Two links side by side form the upper half of a breaker's toggle; this is the left one. Taking the upper pin as origin and x along the link, the knee pin, 3.4 in diameter, is at x 18.1 and turns in the link. The upper pin ends in a 2.4 tenon that is riveted into the link. The toggle has to stop just past straight, and for that a fixed brass spacer of 5.5 diameter then stands at (1.2, 17.2). Between the pivoting plate inside and a spring coil that sweeps past outside there is 1.75 mm. The pair carries up to 280 N in compression, and the stop takes about 60 N. 100,000 are needed each year.

Half of 280 N is a light load, so mild steel of 1.5, stamped and zinc plated, is enough. At the knee's 3.5 bore the 7.2 wide link keeps 3.7 × 1.5 = 5.6 mm², which gives 140 / 5.6 = 25 N/mm².

The stop is part of the link. A horn rises from its side, and its straight edge at x 4.0 meets the spacer's flank (1.2 + 2.75). Each horn takes 30 N there. At 4.2 from the contact it is 3.9 wide and bends at 30 × 4.2 / 3.8 = 33 N/mm².

The coil passes 0.15 from the outer face, so no rivet head may stand out. The 2.5 hole gets a 90° countersink of 3.8 on that side, and the tenon is riveted flush into it. The countersink is 0.65 deep, which leaves 0.85 of straight bore to hold the tenon square.

The part in CadQuery (millimetres):

```python
"""Upper link left.

The upper pin is the origin. The x and y of the text run along Y and Z here; X is the thickness, with the outer face at -X.
"""

import cadquery as cq

STEEL_T = 1.5
PIVOT_D = 3.5
TENON_D = 2.5
SPACER_D = 5.5
CRADLE, LINK_PIN, KNEE = cq.Vector(92, 64), cq.Vector(74.8, 63.8), cq.Vector(76.3, 45.8)
SINK_D = 3.8
UPPER_L = (KNEE - LINK_PIN).Length

side = -1

along = (KNEE - LINK_PIN).normalized()
reach = CRADLE - LINK_PIN
stop_x = reach.dot(along) + SPACER_D / 2
stop_y = along.cross(reach).z + 0.9

stop = (
    cq.Workplane("YZ")
    .polyline([(stop_x, 0), (14, 0), (stop_x + 1.5, stop_y), (stop_x, stop_y)])
    .close()
    .extrude(STEEL_T / 2, both=True)
    .edges("|X and >Z")
    .fillet(0.8)
)

sink_plane = cq.Plane(origin=(side * STEEL_T / 2, 0, 0), xDir=(0, 1, 0), normal=(side, 0, 0))

link = (
    cq.Workplane("YZ")
    .center(UPPER_L / 2, 0)
    .slot2D(UPPER_L + 7.2, 7.2)
    .extrude(STEEL_T / 2, both=True)
    .union(stop)
    .copyWorkplane(cq.Workplane(sink_plane))
    .pushPoints([(0, 0)])
    .cskHole(TENON_D, SINK_D, 90)
    .pushPoints([(UPPER_L, 0)])
    .hole(PIVOT_D)
)

result = link
```
